This part closes three spare units at the front of a 19-inch equipment rack while letting air through. The datum is the centre of its front face, x across and z up.

- Front 482.6 mm wide, inside a space at z = ±66.675 mm.
- It bears on the front faces of two rails, whose inner edges are at x = ±225 mm.
- Rail screws, up to M6, stand at x = ±232.55, z = ±28.575 mm. Allow at least 1.5 mm of sideways adjustment each way.
- The rack earths this part through a toothed washer behind its upper right hole, seen from the front, at x = 232.55, z = 28.575 mm. The washer needs a bare 20 mm square.
- Depth 15 mm at most, front to back; mass 0.65 kg at most.
- At least 35% of the front open; no entry for a 12 mm finger.
- No lasting set from 50 N by a thumb or 100 N by a flat hand, at the datum.
- Dry indoor air; handled with bare hands.
- 4,000 a year, without costly dedicated tooling.

The pushes must cross a 450 mm gap through a face that is largely open. I use one 1.5 mm DC01 steel sheet, turret-punched, folded and powder-coated against rust, with no dedicated die. The coat would insulate the earth washer, so a 20 mm square on the back, centred on the upper right hole and running off the ear's edge, must be masked before coating.

The top and bottom edges fold back to 12 mm overall depth. Each becomes an angle beam of about 49 mm³ modulus. Its half of the 100 N gives 50 × 465.1 / 4 / 49 = 119 MPa, against a usual yield of 210 MPa. The 440 mm flanges pass between the rails. Notches 3.05 mm deep at their ends stop the folds tearing the flat ears.

Upright slots 6.35 mm wide keep the finger out and open 43% of the front. Two bridges in each column tie the 4.15 mm bars together to share a thumb's push; that needs a test.

Obround holes of 10.5 × 7.5 mm give an M6 screw over 2 mm of sideways play each way. Exposed corners are rounded for bare hands.

CAD program (CadQuery, mm):

```python
"""Panel. One folded sheet. The origin is the middle of the show face; the flanges point to +y."""

import cadquery as cq

UNIT = 44.45
UNITS = 3
WIDTH = 482.6
HEIGHT = UNITS * UNIT - 0.8
HOLE_PITCH_X = 465.1
HOLE_PITCH_Z = 57.15
HOLE_LENGTH = 10.5  # obround, for M6, M5, 10-32 or 12-24 rack screws
HOLE_WIDTH = 7.5
CORNER_RADIUS = 2.5  # on the flanges' free corners too
THICKNESS = 1.5  # the bars between the slots bear a thumb's push
BEND_RADIUS = 0.8  # inside
BEND_OUTSIDE = BEND_RADIUS + THICKNESS
FLANGE_LENGTH = 440  # passes the 450 between the rails
DEPTH = 12  # over the flanges
RELIEF_WIDTH = 1.5
RELIEF_DEPTH = BEND_OUTSIDE + RELIEF_WIDTH / 2
EAR_RADIUS = 1.5  # the ear's corner beside a relief
SLOT_WIDTH = 6.35
SLOT_LONG = 45.5
SLOT_MEDIUM = 33
SLOT_SHORT = 21.5
SLOT_PITCH = 10.5
FIELD_HEIGHT = 118.5
GROUPS = 8
GROUP_COLUMNS = 5
GROUP_PITCH = GROUP_COLUMNS * SLOT_PITCH
OUTER_PITCH = GROUP_PITCH - SLOT_PITCH
GROUP_SLOTS = [  # length, then its grid about the group's middle: pitch across, pitch up, columns, rows
    (SLOT_LONG, (OUTER_PITCH, FIELD_HEIGHT - SLOT_LONG, 2, 2)),  # outer columns, top and bottom
    (SLOT_SHORT, (OUTER_PITCH, 1, 2, 1)),  # outer columns, middle
    (SLOT_MEDIUM, (SLOT_PITCH, FIELD_HEIGHT - SLOT_MEDIUM, GROUP_COLUMNS - 2, 2)),  # inner columns, top and bottom
    (SLOT_LONG, (SLOT_PITCH, 1, GROUP_COLUMNS - 2, 1)),  # inner columns, middle
]

# Face and ears, with a relief at each end of each bend
reliefs = (
    cq.Workplane("XZ")
    .rarray(FLANGE_LENGTH + RELIEF_WIDTH, HEIGHT, 2, 2)
    .slot2D(2 * RELIEF_DEPTH, RELIEF_WIDTH, 90)
    .extrude(-THICKNESS)
)
bends = (
    cq.Workplane("XZ")
    .rarray(1, HEIGHT, 1, 2)
    .rect(FLANGE_LENGTH, 2 * BEND_OUTSIDE)
    .extrude(-THICKNESS)
)
face = (
    cq.Workplane("XZ")
    .rect(WIDTH, HEIGHT)
    .extrude(-THICKNESS)
    .edges("|Y")
    .fillet(CORNER_RADIUS)
    .cut(reliefs)
    .cut(bends)
)
face = (
    face.edges("|Y")
    .filter(
        lambda e: abs(e.Center().z) > HEIGHT / 2 - 0.01
        and abs(e.Center().x) < FLANGE_LENGTH / 2 + 2 * RELIEF_WIDTH
    )
    .fillet(EAR_RADIUS)
)

# Top and bottom flanges: a channel section, folded back between the ears
inside = (
    cq.Workplane("XY", origin=(0, THICKNESS, 0))
    .box(FLANGE_LENGTH, DEPTH, HEIGHT - 2 * THICKNESS, centered=(True, False, True))
    .edges("|X and <Y")
    .fillet(BEND_RADIUS)
)
channel = (
    cq.Workplane("XY")
    .box(FLANGE_LENGTH, DEPTH, HEIGHT, centered=(True, False, True))
    .edges("|X and <Y")
    .fillet(BEND_OUTSIDE)
    .cut(inside)
    .edges("|Z and >Y")
    .fillet(CORNER_RADIUS)
)
panel = face.union(channel)

# Rack holes
panel = panel.cut(
    cq.Workplane("XZ")
    .rarray(HOLE_PITCH_X, HOLE_PITCH_Z, 2, 2)
    .slot2D(HOLE_LENGTH, HOLE_WIDTH)
    .extrude(-THICKNESS)
)

# Vent slots
for group in range(GROUPS):
    middle = (group - (GROUPS - 1) / 2) * GROUP_PITCH
    for length, grid in GROUP_SLOTS:
        panel = panel.cut(
            cq.Workplane("XZ", origin=(middle, 0, 0))
            .rarray(*grid)
            .slot2D(length, SLOT_WIDTH, 90)
            .extrude(-THICKNESS)
        )

result = panel
```
